A worm tilts the head of a telepresence robot. Its thrust goes into a 6000 ball bearing at the worm's free end, and this part keeps that bearing in its seat.

- The seat opens in a flat face, 30 mm wide, which reaches at least 15 mm from the bearing's axis on every side. The bearing, 26 mm outside, lies flush with it.
- Four M3 threads in that face, on a 23 mm square about the bearing's axis.
- The inner ring, 15.1 mm outside, turns, together with a 12 mm washer and a screw head in front of it. The part may touch only the outer ring.
- Thrust: 9 N m at the wheel's 25 mm pitch radius, so 360 N, in both directions.
- At most 4 mm may stand in front of the face, screw heads included.
- Greased, under a cover.
- 100 a year.

Thrust outward has only this plate to stop it, so its narrowest part sets the thickness. It is laser-cut from galvanised steel DX51D, 1.5 mm thick, which needs no further coating under a cover.

The outline is a 30 mm square, as wide as the face, with corners rounded 3 mm. A 22 mm opening leaves the plate 2 mm over the outer ring all round and 5 mm clear of the turning washer.

Beside the opening, each side narrows to a strip of 4 mm between two screws, 23 mm apart. A quarter of the thrust, 90 N, spread along such a strip bends it with 90 × 23 / 12 = 173 N mm, or 115 MPa. The sheet bears that. Four 3.4 mm holes let the plate settle on its screws.

CAD program (OpenSCAD, mm):

```openscad
// Bearing keeper.

$fn = 96;

CRADLE_POST = 15;
KEEPER_T = 1.5;
KEEPER_PITCH = 23;
SHOULDER_BORE = 22;  // 6000 bearing
CLEAR = 3.4;         // M3
CORNER_R = 3;
SIDES = [1, -1];

module grid(w, h) {
    for (i = SIDES, j = SIDES)
        translate([i * w / 2, j * h / 2])
            children();
}

module rounded_square(size, r) {
    offset(r = r)
        square(size - 2 * r, center = true);
}

module bearing_keeper() {
    linear_extrude(KEEPER_T)
        difference() {
            rounded_square(2 * CRADLE_POST, CORNER_R);
            circle(d = SHOULDER_BORE);
            grid(KEEPER_PITCH, KEEPER_PITCH)
                circle(d = CLEAR);
        }
}

bearing_keeper();
```
